Between a ball nut and the front plate of a router's vertical slide, this part passes on 1.1 kN of cutting thrust, and 3.5 kN when the motor stalls. Taking the screw's axis and the middle of the plate's key as datums, the nut has a 28 mm body, 40 mm long under a flange that seats 20 mm above the key, with six M5 screws on a 38 mm circle (three a side, 45° apart); the plate lies 20 mm in front, with a key 14 mm wide and 2 mm high running across, and M5 screws at 12 mm above and below, 20 mm either side. Behind, it runs in a 55 mm wide channel whose floor is 21 mm from the axis and whose edges are 13 mm from it; the channel's lower end, with 6.5 mm corner radii, is the stop, which takes 7 kN when it is hit at rapid speed. Guide blocks leave 63 mm of width; 150 a year.

The nut must sit parallel to the plate, so outline, 28 mm H7 bore and flange face are milled in one set-up, from 6061-T6 bar. It is tumbled and left bare.

The block is 50 mm wide, 40 mm deep and 40 mm long, which covers the nut's whole body and leaves 1 mm over the channel's floor.

Its two rear edges are bevelled 11 mm. Without the bevels the block would meet the channel's corner radii before its flat end; with them it lands on about 200 mm², or 18 MPa at 3.5 kN and 35 MPa at the 7 kN of a hit at rapid speed.

A keyway across the front, 14.05 mm wide and 2.5 mm deep, takes the thrust and lets the housing move sideways to suit the screw. After the edge chamfers about 1 × 50 mm of flank bears: 22 MPa in the cut, 70 MPa if the tool jams at 3.5 kN. All ten M5 threads are blind and 12 mm deep.

The model, in CadQuery:

```python
"""Nut housing. The screw runs along Z; the nut's flange lies on the top face, the tool plate on -X."""

import math
import cadquery as cq

SIDES = (-1, 1)
PITCH = {3: 0.5, 4: 0.7, 5: 0.8, 6: 1, 8: 1.25}
CORE = {3: 2.5, 4: 3.3, 5: 4.2, 6: 5, 8: 6.8}
DRILL_POINT = 118
EDGE = 0.5  # chamfer on the keyway's edges and both ends of the bore
NUT_D = 28
NUT_CIRCLE = 38
NUT_ANGLES = (45, 90, 135, 225, 270, 315)
HOUSING_W, HOUSING_H, HOUSING_L, HOUSING_BEVEL = 50, 40, 40, 11
HOUSING_HOLES, HOUSING_THREAD = (24, 40), 12
HOUSING_BORE = NUT_D  # H7, the pilot for the nut's g6 body
KEY_W = 14
KEY_PLAY = 0.05
KEYWAY_H = 2.5
HOUSING_SCREWS = [(i * HOUSING_HOLES[0] / 2, s * HOUSING_HOLES[1] / 2) for i in SIDES for s in SIDES]
NUT_SCREWS = [(NUT_CIRCLE / 2 * math.cos(math.radians(a)), NUT_CIRCLE / 2 * math.sin(math.radians(a))) for a in NUT_ANGLES]


def core_depth(d, thread):
    """A blind hole is drilled three pitches past its thread."""
    return thread + 3 * PITCH[d]


def blind_thread(d, thread):
    """What drill and tap take out of a blind hole, from z = 0 downward."""
    r, deep = CORE[d] / 2, core_depth(d, thread)
    tip = deep + r / math.tan(math.radians(DRILL_POINT / 2))
    return (
        cq.Workplane("XZ")
        .polyline([(0, 0), (0, -tip), (r, -deep), (r, -thread), (d / 2, -thread), (d / 2, 0)])
        .close()
        .revolve(360, (0, 0, 0), (0, 1, 0))
    )


hole = blind_thread(5, HOUSING_THREAD).val()

# the bevelled side faces the back plate
housing = (
    cq.Workplane("XY")
    .box(HOUSING_H, HOUSING_W, HOUSING_L)
    .edges("|Z and >X")
    .chamfer(HOUSING_BEVEL)
    .cut(cq.Workplane("XY").circle(HOUSING_BORE / 2).extrude(HOUSING_L / 2, both=True))
    .edges("%CIRCLE")
    .chamfer(EDGE)
)

# the way for the tool plate's key
keyway = cq.Workplane("XY", origin=(-HOUSING_H / 2, 0, 0)).box(2 * KEYWAY_H, HOUSING_W, KEY_W + KEY_PLAY)
housing = (
    housing.cut(keyway)
    .edges(cq.selectors.BoxSelector((-HOUSING_H / 2 - 1, -1, -KEY_W), (-HOUSING_H / 2 + 1, 1, KEY_W)))
    .chamfer(EDGE)
)

nut_holes = (
    cq.Workplane("XY", origin=(0, 0, HOUSING_L / 2))
    .pushPoints(NUT_SCREWS)
    .eachpoint(lambda loc: hole.moved(loc), useLocalCoordinates=True)
)
plate_holes = (
    cq.Workplane("ZY", origin=(-HOUSING_H / 2, 0, 0))
    .pushPoints(HOUSING_SCREWS)
    .eachpoint(lambda loc: hole.moved(loc), useLocalCoordinates=True)
)

result = housing.cut(nut_holes).cut(plate_holes)
```
